Please design the guide over which a drive rope leaves its conduit. The rope is 3 mm Vectran under 0.57 kN, and it runs in and out at every step of a treadmill session. It arrives straight down the conduit's axis and leaves 3 to 8 degrees off it, the angle changing as it unwinds from a pulley below.

The guide sits in an aluminium bore of 8.6 mm diameter, on a floor with a 7 mm hole. The conduit, 8.5 mm outside with a 4 mm bore, ends 10 mm above that floor and pushes down with the full rope pull. It should lift out when the conduit is removed. Five a year.

An edge under a moving rope would cut it, so the bore has to turn the rope gradually and go on turning past 8 degrees. Over 10 mm of length, a flare on a radius of 62 mm ends at 9.3 degrees, so the rope leaves before it reaches the mouth's edge. The bore opens from 4 mm, matching the conduit, to 5.6. On that radius the rope presses with 570 / 62 = 9 N per mm.

I turn it from 303 stainless, bore the flare in passes and polish it. Aluminium would be softer under a running rope.

The outside is 8.55 mm, a slip fit in the bore, with 0.4 mm chamfers. It needs no fastening, since the conduit stands on its flat top and holds it down. A small lead-in at the top keeps the rope off the joint. A 45 degree cone, 0.3 mm deep, would meet the 4 mm bore in a sharp corner, just where the rope first bears. So the lead-in is a radius of 0.5 mm that runs smoothly into the flare, and I polish the two together.

CAD program (CadQuery, mm):

```python
"""Rope bush. Lies in the socket under the conduit, its mouth on z = 0"""

import math
import cadquery as cq

LEAD_IN_R = 0.5  # round, since the rope first bears where it meets the flare; polished with it
EDGE = 0.4
CONDUIT_D = 8.5
SOCKET_BORE = CONDUIT_D + 0.1
ROPE_EXIT = 4
FLARE_L = 10
FLARE_R = 62
FLARE_PLAY = 0.05


def flare(length):
    """The rope bush's bore radius, so far below its top."""
    return ROPE_EXIT / 2 + FLARE_R - math.sqrt(FLARE_R ** 2 - length ** 2)


r = (SOCKET_BORE - FLARE_PLAY) / 2
section = (
    cq.Sketch()
    .segment((flare(FLARE_L), 0), (r, 0))
    .segment((r, FLARE_L))
    .segment((flare(0), FLARE_L))
    .arc((flare(0), FLARE_L), (flare(FLARE_L / 2), FLARE_L / 2), (flare(FLARE_L), 0))
    .assemble()
    .vertices("<X")
    .fillet(LEAD_IN_R)
    .reset()
)
bush = (
    cq.Workplane("XZ")
    .placeSketch(section)
    .revolve(360, (0, 0), (0, 1))
    .faces("|Z")
    .edges(cq.selectors.RadiusNthSelector(-1))
    .chamfer(EDGE)
)

result = bush
```
